The motor's cooling fan goes on the tail of the shaft. Zero is the shoulder where the shaft drops from 25 to 20 mm.

The 20 mm tail is 27 mm long and has a flat 8 mm from the axis along all of it. A circlip groove starts at 22.2 mm. Air comes in through a grille behind the fan and must leave outward, to be turned forward over the motor. The cover's inside radius is 86 mm at zero, 83 at 16 mm and 74 at 30 mm, and the grille's ribs start at 37 mm.

It turns at about 1,450 rpm and has to blow just as well in both directions. The shaft runs warm and the air can be wet and dusty. It shouldn't rattle on the shaft, and service people must be able to pull it off. 30,000 a year.

Both directions of rotation rule out curved blades, so nine straight radial ones, 2.5 mm thick, stand on a disc of 138 mm. The disc is on the motor's side, so air drawn through the grille has to leave outward.

The blades reach 158 mm diameter, about 4 mm from the cover. Behind 16 mm their tips slope in to follow its crown, and they end at 30 mm, 7 mm short of the ribs. Tip speed is only 12 m/s.

Glass-filled polypropylene moulds all this in one shot and stands the warm shaft. A moulded bore needs draft and so can't fit closely along its length. I make it 0.2 mm clear all round and add seven straight crush ribs, which bite 0.15 mm into the fit on the round and on the flat. The 22 mm hub sits between shoulder and circlip with 0.2 mm to spare.

The part in CadQuery (millimetres):

```python
"""Fan."""

import math

import cadquery as cq

BOTH = (-1, 1)
FAN_BORE = 20
FAN_FLAT = 8
HUB_L = 22
FAN_PLAY, FAN_GRIP, CRUSH_D = 0.2, 0.15, 1.5
FAN_R, FAN_DISC, FAN_L, FAN_TIP, FAN_T, FAN_BLADES = 79, 138, 30, 16, 2.5, 9

blades = (
    cq.Workplane("YZ")
    .polarArray(FAN_R / 2 + 6, 0, 360, FAN_BLADES)
    .rect(FAN_R - 10, FAN_T)
    .extrude(FAN_L, taper=1)
)
envelope = (
    cq.Workplane("XY")
    .polyline([(0, 0), (0, FAN_R), (FAN_TIP, FAN_R - 0.4), (FAN_L, FAN_R - 16), (FAN_L, 40), (HUB_L - 8, 16), (HUB_L - 8, 0)])
    .close()
    .revolve(360, (0, 0, 0), (1, 0, 0))
)
disc = cq.Workplane("YZ").circle(FAN_DISC / 2).extrude(FAN_T, taper=2)
hub = cq.Workplane("YZ").circle((FAN_BORE + 7) / 2).extrude(HUB_L, taper=1)

bore_r = FAN_BORE / 2 + FAN_PLAY
flat = FAN_FLAT + FAN_PLAY
half_flat = math.sqrt(bore_r**2 - flat**2)
bore = (
    cq.Workplane("YZ")
    .moveTo(-half_flat, flat)
    .threePointArc((0, -bore_r), (half_flat, flat))
    .close()
    .extrude(HUB_L, taper=-0.5)
)

# The drafted bore stands clear; straight crush ribs grip the shaft and its flat
out = CRUSH_D / 2 - FAN_GRIP
shaft_ribs = (
    cq.Workplane("YZ")
    .polarArray(FAN_BORE / 2 + out, 150, 240, 5)
    .circle(CRUSH_D / 2)
    .extrude(HUB_L)
)
flat_ribs = (
    cq.Workplane("YZ")
    .pushPoints([(i * FAN_BORE / 6, FAN_FLAT + out) for i in BOTH])
    .circle(CRUSH_D / 2)
    .extrude(HUB_L)
)

result = (
    blades.intersect(envelope)
    .union(disc)
    .union(hub)
    .cut(bore)
    .union(shaft_ribs)
    .union(flat_ribs)
)
```
